One half of a vane motor's chamber. Datum: joint with the body below; up positive.

- Chamber: 34 bore, floor at −5. The other half's 49.47 spigot ends at 14, with three M4 screws (30°, 150°, 270°) and a 3 mm dowel (0°) at 21.5 radius.
- Seat a bearing, 16 outside and 4 wide, from −5.5, under 440 N. Seal its 8 mm shaft.
- Two 5.35 mm divider studs enter the floor by 1.7 at (±4.3, −11.8), with 200 N sideways.
- Two M5 ports on the −y side, 13 apart at 6.3, one each side of the divider.
- Body: 46 mm bore, four M4 screws at (±25.5, ±15.2), 3 mm dowel at (14, 24). Two fixed M6 stop bolts, along y at x = ±19, reach up to −8.5. A lever turns below −8.6; inside 25 mm diameter, the room reaches −14.1.
- Machine mounting at 12: register 53.5 h9, 4 high; four M6 on a 49 square.
- Air 1.0 MPa, proof 1.5. 1,500 a year.

A die casting could bring pores into a bore that must hold air, so this is 6061 sawn from an extrusion with the 58.5 mm square outline. Turning and cross-drilling follow, then grey anodising.

The underside steps with the room below. A 42 mm belly ends at −8, and a 20 mm boss for bearing and O-ring ends at −13.5, so both clear the turning parts by 0.6 mm. The belly clears the stop bolts by 0.5 mm. The chamber floor is 3 mm thick. The stud holes are 2 mm deep and flat-bottomed, because only 1 mm holds the air beneath them.

The bore's mouth is left square, as a chamfer would let air pass the vane's seal. The far corner slopes instead. An O-ring groove, 1.3 × 0.8 mm, surrounds the bore. The land between them is only 0.6 mm and needs sealant.

A 2.5 mm orifice runs from each port into its side of the chamber. Side pockets sink the four body screws.

The part in build123d (millimetres):

```python
"""Port plate."""

import math
from build123d import *

M4 = (4, 0.7)
M5 = (5, 0.8)
M6 = (6, 1)
M4_CLEAR = 4.5
EDGE, LEAD_IN, CROSS_SINK, JOINT_SINK = 0.3, 0.5, 0.15, 0.05
PILOT_PLAY = 0.03
PORT_SIDE = 270
RELIEF_W, RELIEF_DEPTH = 24, 0.8
REGISTER_D, REGISTER_H = 53.5, 4  # h9, locates the machine mounting
MOUNT_PITCH = 49
CROSS_PITCH = 43
STOP_PITCH = 38
POCKET_D = 46
PLATE_W, PLATE_H, PLATE_CORNER = 58.5, 12, 4
PLATE_TOP = PLATE_H + REGISTER_H
PORT_PITCH, PORT_AT, PORT_DEPTH = 13, 6.3, 6  # M5 air ports
ORIFICE_D = 2.5
PLATE_SCREW_X = 25.5
PLATE_SCREW_Y = 15.2
SCREW_POCKET_W, SCREW_POCKET_H = 8, 5.5
PILOT_H, BELLY_D, BELLY_H, LOWER_BOSS_D, LOWER_BOSS_H = 3, 42, 8, 20, 13.5
SPIGOT_D, SPIGOT_H = 49.5, 2  # the housing's pilot, which brings both halves of the bore into line
JOINT = PLATE_TOP - SPIGOT_H  # fine turned; flange sealant closes the land between the bore and the O-ring
DOWEL_D, DOWEL_L, DOWEL_PLAY, PLATE_DOWEL = 3, 8, 0.1, (14, 24)  # ISO 2338; a dowel only clocks what a pilot centres
FACE_RING_BORE, FACE_RING_CORD = 35.5, 1  # O-ring
FACE_GROOVE_W, FACE_GROOVE_H = 1.3, 0.8
HOUSING_SCREW_R = 21.5
HOUSING_SCREW_ANGLES = (30, 150, 270)
HOUSING_DOWEL = (HOUSING_SCREW_R, 0)
CHAMBER_D = 34
CHAMBER_LOW = 21
CHAMBER_HIGH = 16.5
CORNER_W, CORNER_ANGLE = 0.9, 30  # the seals' lead-in; a chamfer at the joint would let air round them
CHAMBER_L = CHAMBER_LOW + CHAMBER_HIGH
FLOOR = PLATE_TOP - CHAMBER_LOW
SHAFT_BEARING_D, SHAFT_BEARING_W = 16, 4  # open 688, for 440 N each at 1 MPa
SEAT_D, SEAT_H = SHAFT_BEARING_D - 0.01, LEAD_IN + SHAFT_BEARING_W  # the middle of M7
SEAT_RELIEF_D, SEAT_RELIEF_H = 14.4, 0.8  # takes the back-up ring, and frees the inner ring
GLAND_D = 10.5
GLAND_H = 2
GLAND_AT = SEAT_H + SEAT_RELIEF_H
SHAFT_HOLE_D = 8.3
DIVIDER_AT = 11.8
STUD_D = 5.5
STUD_PITCH = 8.6
STUD_HOLE_H = 2
PLATE_PILOT_R = (POCKET_D - PILOT_PLAY) / 2
HANGING = (Align.CENTER, Align.CENTER, Align.MAX)


def polar(r, angle):
    return r * math.cos(math.radians(angle)), r * math.sin(math.radians(angle))


def ring_of(r, angles):
    return [polar(r, a) for a in angles]


def four(x, y):
    return [(x, y), (-x, y), (-x, -y), (x, -y)]


def underside(z):
    """The level plane that looks down; its second axis is -y."""
    return Plane((0, 0, z), (1, 0, 0), (0, 0, -1))


def side(azimuth, distance):
    """The upright plane that looks toward azimuth; its second axis is z."""
    out = Vector(*polar(1, azimuth))
    return Plane(origin=out * distance, x_dir=Vector(0, 0, 1).cross(out), z_dir=out)


def section(points):
    """Half an axial section, as (radius, z), to be revolved about z."""
    with BuildSketch(Plane.XZ) as half:
        Polygon(*points, align=None)
    return half.sketch


def square_outline(width, corner, relieved=()):
    """A square with cut corners, counter-clockwise, with a shallow relief in the sides named."""
    h, points = width / 2, []
    for azimuth in (0, 90, 180, 270):
        relief = [(h, -RELIEF_W / 2 - RELIEF_DEPTH), (h - RELIEF_DEPTH, -RELIEF_W / 2), (h - RELIEF_DEPTH, RELIEF_W / 2), (h, RELIEF_W / 2 + RELIEF_DEPTH)]
        for x, y in [(h, corner - h), *(relief if azimuth in relieved else []), (h, h - corner)]:
            turned = Vector(x, y).rotate(Axis.Z, azimuth)
            points.append((round(turned.X, 6), round(turned.Y, 6)))
    return points


def rim_pockets(z, width, places):
    """U-shaped pockets round the (x, y, azimuth) given, open toward that azimuth."""
    with BuildSketch(Plane.XY.offset(z)) as pockets:
        with Locations(*[Location((x, y, 0), azimuth) for x, y, azimuth in places]):
            Circle(width / 2)
            Rectangle(width, width, align=(Align.MIN, Align.CENTER))
    return pockets.sketch


def drill_depth(thread, depth):
    """The tap drill goes three pitches past the thread."""
    return depth + 3 * thread[1]


def tapped(thread, depth, blind=True, sink=EDGE):
    """A tapped hole at each current location."""
    d, pitch = thread
    CounterSinkHole(d / 2, d / 2 + sink, depth, 90)
    if blind:
        Hole((d - pitch) / 2, drill_depth(thread, depth))


PLATE_OUTLINE = square_outline(PLATE_W, PLATE_CORNER)
MOUNT_HOLES = four(MOUNT_PITCH / 2, MOUNT_PITCH / 2)
PLATE_SCREWS = four(PLATE_SCREW_X, PLATE_SCREW_Y)
PLATE_POCKETS = [(x, y, 0 if x > 0 else 180) for x, y in PLATE_SCREWS]
HOUSING_SCREWS = ring_of(HOUSING_SCREW_R, HOUSING_SCREW_ANGLES)
STUDS = [(x, -DIVIDER_AT) for x in (-STUD_PITCH / 2, STUD_PITCH / 2)]
STOP_XS, PORT_XS, CROSS_XS = ((-p / 2, p / 2) for p in (STOP_PITCH, PORT_PITCH, CROSS_PITCH))
HOUSING_SCREW_THREAD = 10.5
PLATE_BELLY = [
    (LOWER_BOSS_D / 2 - EDGE, -LOWER_BOSS_H), (LOWER_BOSS_D / 2, EDGE - LOWER_BOSS_H), (LOWER_BOSS_D / 2, -BELLY_H),
    (BELLY_D / 2 - EDGE, -BELLY_H), (BELLY_D / 2, EDGE - BELLY_H), (BELLY_D / 2, -PILOT_H),
    (PLATE_PILOT_R - LEAD_IN, -PILOT_H), (PLATE_PILOT_R, LEAD_IN - PILOT_H), (PLATE_PILOT_R, 0),
]
PLATE_STEP = [(REGISTER_D / 2 - EDGE, PLATE_TOP), (REGISTER_D / 2, PLATE_TOP - EDGE), (REGISTER_D / 2, PLATE_H)]
PLATE_SOCKET = [(SPIGOT_D / 2 + EDGE, PLATE_TOP), (SPIGOT_D / 2, PLATE_TOP - EDGE), (SPIGOT_D / 2, JOINT), (CHAMBER_D / 2, JOINT)]


def bore_line(inset):
    """The chamber's wall from floor to ceiling, with its two sloped corners, moved inward by inset."""
    slope = math.radians(CORNER_ANGLE)
    wall, end = CHAMBER_D / 2 - inset, CHAMBER_D / 2 - CORNER_W - inset * math.tan(math.pi / 4 - slope / 2)
    knee = inset + (wall - end) / math.tan(slope)
    return [(end, inset), (wall, knee), (wall, CHAMBER_L - knee), (end, CHAMBER_L - inset)]


def chamber_end(z, way):
    """The sloped corner that leads from the bore to a chamber's end face at z."""
    return [(r, z - way * height) for r, height in bore_line(0)[1::-1]]


def shaft_seat(z, way):
    """The bores for bearing, back-up ring and O-ring, from a chamber's end face at z."""
    r, gland = SEAT_D / 2, GLAND_D / 2
    steps = [
        (r + 0.2, 0), (r, LEAD_IN), (r, SEAT_H), (SEAT_RELIEF_D / 2, SEAT_H), (SEAT_RELIEF_D / 2, GLAND_AT),
        (gland + EDGE, GLAND_AT), (gland, GLAND_AT + LEAD_IN), (gland, GLAND_AT + GLAND_H), (SHAFT_HOLE_D / 2, GLAND_AT + GLAND_H),
    ]
    return [(radius, z + way * depth) for radius, depth in steps]


def stud_hole():
    """Flat bottomed, since the port plate's floor under it holds the air."""
    Hole(STUD_D / 2, STUD_HOLE_H)
    Cone(STUD_D / 2, STUD_D / 2 + EDGE, EDGE, align=HANGING, mode=Mode.SUBTRACT)


def dowel_socket():
    CounterSinkHole((DOWEL_D + DOWEL_PLAY) / 2, (DOWEL_D + DOWEL_PLAY) / 2 + EDGE, DOWEL_L / 2 + 1, 90)


with BuildPart() as plate:
    with BuildSketch():
        Polygon(*PLATE_OUTLINE, align=None)
    extrude(amount=PLATE_H)
    chamfer(plate.edges().filter_by(Plane.XY), EDGE)
    revolve(section([(0, -LOWER_BOSS_H), *PLATE_BELLY, (0, 0)]), Axis.Z)
    revolve(section([(0, PLATE_TOP), *PLATE_STEP, (0, PLATE_H)]), Axis.Z)
    chamber = [*PLATE_SOCKET, *chamber_end(FLOOR, -1), *shaft_seat(FLOOR, -1), (SHAFT_HOLE_D / 2, -LOWER_BOSS_H)]
    revolve(section([(0, PLATE_TOP), *chamber, (0, -LOWER_BOSS_H)]), Axis.Z, mode=Mode.SUBTRACT)
    with BuildSketch(Plane.XY.offset(JOINT)):
        Circle((FACE_RING_BORE + FACE_RING_CORD + FACE_GROOVE_W) / 2)
        Circle((FACE_RING_BORE + FACE_RING_CORD - FACE_GROOVE_W) / 2, mode=Mode.SUBTRACT)
    extrude(amount=-FACE_GROOVE_H, mode=Mode.SUBTRACT)
    extrude(rim_pockets(PLATE_H - SCREW_POCKET_H, SCREW_POCKET_W, PLATE_POCKETS), PLATE_TOP, mode=Mode.SUBTRACT)
    with Locations(*PLATE_SCREWS):
        Hole(M4_CLEAR / 2)
    with Locations(Plane.XY.offset(PLATE_H)), Locations(*MOUNT_HOLES):
        tapped(M6, PLATE_H, blind=False, sink=CROSS_SINK)
    with Locations(Plane.XY.offset(JOINT)):
        with Locations(*HOUSING_SCREWS):
            tapped(M4, HOUSING_SCREW_THREAD, sink=JOINT_SINK)
        with Locations(HOUSING_DOWEL):
            Hole(DOWEL_D / 2, DOWEL_L / 2)
    with Locations(*[(x, y, FLOOR) for x, y in STUDS]):
        stud_hole()
    with Locations(underside(0)), Locations((PLATE_DOWEL[0], -PLATE_DOWEL[1])):
        dowel_socket()
    with Locations(side(PORT_SIDE, PLATE_W / 2)), Locations(*[(x, PORT_AT) for x in PORT_XS]):
        tapped(M5, PORT_DEPTH)
        Hole(ORIFICE_D / 2, PLATE_W / 2 - DIVIDER_AT)

result = plate.part
```
